The horizontal arm of a bag-stacking robot has to be bolted to the carriage that lifts it, and to return to the same position after a repair. This plate is the arm's root.

All positions are from the arm's centre line on the carriage's front face.

- Carriage face: 280 mm wide, its top edge 118 mm up. Six M12 threads, 118 mm either side at heights -95, 0 and +95. Two 10 mm dowels stand 118 mm either side at height -48.
- A lift drive 115 mm square begins 137 mm below the centre line.
- Arm: a 150 mm square tube, centred, with stiffening ribs that reach 113 mm above and below.
- A position switch comes through the carriage at height 0, 46 mm to the left as one looks from the arm toward the carriage; its 17 mm lock nut must be reached with a socket.
- Worst load, in an emergency stop: 4.6 kN m bending downward, or 2.1 kN m of twist.
- 60 a year.

The plate spreads the arm's moment to the six threads. I make it as wide as the carriage, 280 mm, and 236 high. It ends level with the carriage's top edge, covers the ribs and stays 19 mm above the lift drive.

If it tips about its lower edge, each upper screw takes 4.6 kN m x 213 / (2 x (213² + 118² + 23²)) = 8.2 kN, easy for an M12. The plate is 20 mm S235: it welds well to the tube, and it is cut from 25 mm plate, so that it can be faced flat to 20 after welding has pulled it.

It is laser-cut. The holes wait until the arm is welded, so they stand true to the arm's far end. Six are 13.5 mm for the screws, and two are reamed to 10.03 mm, so the dowels set the position. A 36 mm hole lets a socket reach the switch's nut.

CAD program (CadQuery, mm):

```python
"""Arm flange, laid flat: z = 0 meets the carriage, y is height and x runs to the right as one looks from the arm toward the carriage."""

import cadquery as cq

CLEAR = {12: 13.5}
LEAD_IN = 0.5

LIMIT_Y = -46
CARRIAGE_W = 280
CARRIAGE_TOP = 118
FLANGE_T = 20
FLANGE_BOLTS = [(x, y) for x in (-118, 118) for y in (-95, 0, 95)]
FLANGE_DOWELS = [(-118, -48), (118, -48)]
DOWEL_D = 10

reamed_d = DOWEL_D + 0.03

result = (
    cq.Workplane("XY")
    .box(CARRIAGE_W, 2 * CARRIAGE_TOP, FLANGE_T, centered=(True, True, False))
    .edges("|Z")
    .fillet(5)
    .faces(">Z")
    .workplane(origin=(0, 0, FLANGE_T))
    .pushPoints(FLANGE_BOLTS)
    .hole(CLEAR[12])
    .pushPoints(FLANGE_DOWELS)
    .cskHole(reamed_d, reamed_d + 2 * LEAD_IN, 90)
    .pushPoints([(LIMIT_Y, 0)])
    .hole(36)
)
```
